Between the base of a serving robot and the shelf frame above lies a level plate. It carries the frame, and it keeps spilled drinks off the electronics below.

Positions from the robot's centre, x across and y along:
- It rests on four posts with M8 threads at (±110, ±95).
- Four posts above, also M8, stand at (±55, ±70). Each brings up to 260 N, dishes and a shove included.
- M4 screws come up from below on the diagonals, 219 mm out, and hold the outer cover.
- A socket bracket takes two M4 screws at (48, ±22), from above.
- Nine cables pass at (−140, −25), in a sealing grommet for a 50 mm hole.
- The cover's inside is a rounded square, 445 × 436 mm at this level. Liquid must be able to run off at the edge.

One per robot, 200 a year.

The upper posts stand about 60 mm inward of the lower ones, so the plate bends: 260 N × 60 mm = 15.6 N m at each. I count on a strip 60 mm wide, less a 9 mm hole. In 5 mm aluminium that gives 73 MPa. In 3 mm it would be 204 MPa, above the yield of about 190.

A flat laser-cut sheet is enough, with no bends. Its outline is a rounded square of 438 × 430 mm, about 3 mm inside the cover all round, so liquid runs over the edge.

To stay a roof, it has no openings except those that a screw or the grommet fills. Eight 9 mm holes take the posts' screws and four of 4.5 mm the cover's. The two for the bracket are tapped M4 in the plate itself: 5 mm gives seven turns of thread, and no nut is needed underneath.

CAD program (CadQuery, mm):

```python
"""Deck. A shut roof over the electrics: what lands on it runs out under the outer cover's edge."""

import math
import cadquery as cq

CONE_LUG_R = 219
BASE_POST = (110, 95)
WAIST_POST = (55, 70)
DECK_T = 5
DECK_PLAN = (219, 215, 2.38)
GROMMET_HOLE = 50
GROMMET_AT = (-140, -25)
PORT_SCREW = (48, 22)
CLEAR = {3: 3.4, 4: 4.5, 5: 5.5, 6: 6.6, 8: 9}
SIDES = (1, -1)


def sin(degrees):
    return math.sin(math.radians(degrees))


def cos(degrees):
    return math.cos(math.radians(degrees))


def corners(x, y):
    return [(x, y), (-x, y), (-x, -y), (x, -y)]


def plan_points(a, b, full):
    """Round a rounded square of half width a and half length b: points."""
    for turn in (90 + 7.5 * k for k in range(48)):
        r = (abs(cos(turn) / a) ** full + abs(sin(turn) / b) ** full) ** (-1 / full)
        yield r * cos(turn), r * sin(turn)


LUG_TURNS = (45, 135, 225, 315)
LUG_HOLES = [(CONE_LUG_R * cos(t), CONE_LUG_R * sin(t)) for t in LUG_TURNS]
PORT_SCREWS = [(PORT_SCREW[0], way * PORT_SCREW[1]) for way in SIDES]

holes = {CLEAR[8]: corners(*BASE_POST) + corners(*WAIST_POST), CLEAR[4]: LUG_HOLES, 4: PORT_SCREWS, GROMMET_HOLE: [GROMMET_AT]}

points = list(plan_points(*DECK_PLAN))
deck = cq.Workplane("XY").spline(points, periodic=True, parameters=list(range(len(points) + 1)), makeWire=True)
for d, places in holes.items():
    deck = deck.pushPoints(places).circle(d / 2)

result = deck.extrude(DECK_T)
```
